A small slide switch hangs under a circuit board inside a toy, and a finger must be able to work it through the floor plate. Design the piece between them.

Datum is the inner face of the floor plate, at the slot's centre. The plate is 2 mm thick, with a slot of 8.8 by 4.4 mm. The switch's body begins 1.4 mm above the datum. Its knob, 1.5 by 1.5 mm, points down and ends 0.6 mm below the datum. It travels 1 mm to each side along the slot and needs about 2 N. The switch has its own end stops.

Nothing may stand out below the plate, fall out, or leave the slot open at either end of the travel. Keep within 9 mm of the centre along the slot and 5.5 mm across it. Quantity: 10,000 a year.

The piece has to be trapped, flush and cheap to drop in, so it is one small ABS moulding: a flange that stays inside the plate and a thumb piece that fills the slot.

The flange is 12 by 6.4 mm. At either end of the travel it still reaches 0.6 mm past the slot's end, so the slot stays covered and the piece can't fall out. It is 1.1 mm thick in a gap of 1.4 mm, and the 0.3 mm left over lets it slide freely.

The thumb piece is 6 by 4 mm and 2 mm deep, flush with the underside. At the ends it stops 0.4 mm short of the slot, so the switch's own stops take the push. Two rounded grooves give a fingernail hold.

A socket of 1.7 by 1.9 mm takes the knob, with 0.1 mm play on each side along the travel and 0.2 mm across. It is 2.05 mm deep, so the knob doesn't touch its floor even when a finger pushes the piece up.

The model, in CadQuery:

```python
"""Switch cap."""

import cadquery as cq

BASE_Z = 1
BASE_T = 2
BASE_BOARD_Z = 7.9
SWITCH_BODY = (9, 3.6, 3.5)
SWITCH_KNOB = (1.5, 1.5, 2)
SWITCH_TRAVEL = 2
THUMB = (6, 4)
KNOB_PLAY = 0.2
CAP_LIFT = 0.3


def make_switch_cap():
    flange = BASE_BOARD_Z - SWITCH_BODY[2] - BASE_Z - BASE_T - CAP_LIFT
    cap = (
        cq.Workplane("XY")
        .rect(THUMB[0] + 2 * SWITCH_TRAVEL + 2, THUMB[1] + 2.4)
        .extrude(flange)
        .edges("|Z")
        .fillet(1)
    )
    thumb = cq.Workplane("XY").rect(*THUMB).extrude(-BASE_T).edges("|Z").fillet(0.5)
    grip = (  # grip for a fingernail
        cq.Workplane("XZ")
        .center(0, -BASE_T)
        .rarray(3.2, 1, 2, 1)
        .circle(0.5)
        .extrude(THUMB[1] / 2, both=True)
    )
    knob = (
        cq.Workplane("XY")
        .workplane(offset=flange)
        .rect(SWITCH_KNOB[0] + KNOB_PLAY, SWITCH_KNOB[1] + 2 * KNOB_PLAY)
        .extrude(-SWITCH_KNOB[2] - 0.05)
    )
    return cap.union(thumb).cut(grip).cut(knob)


result = make_switch_cap()
```
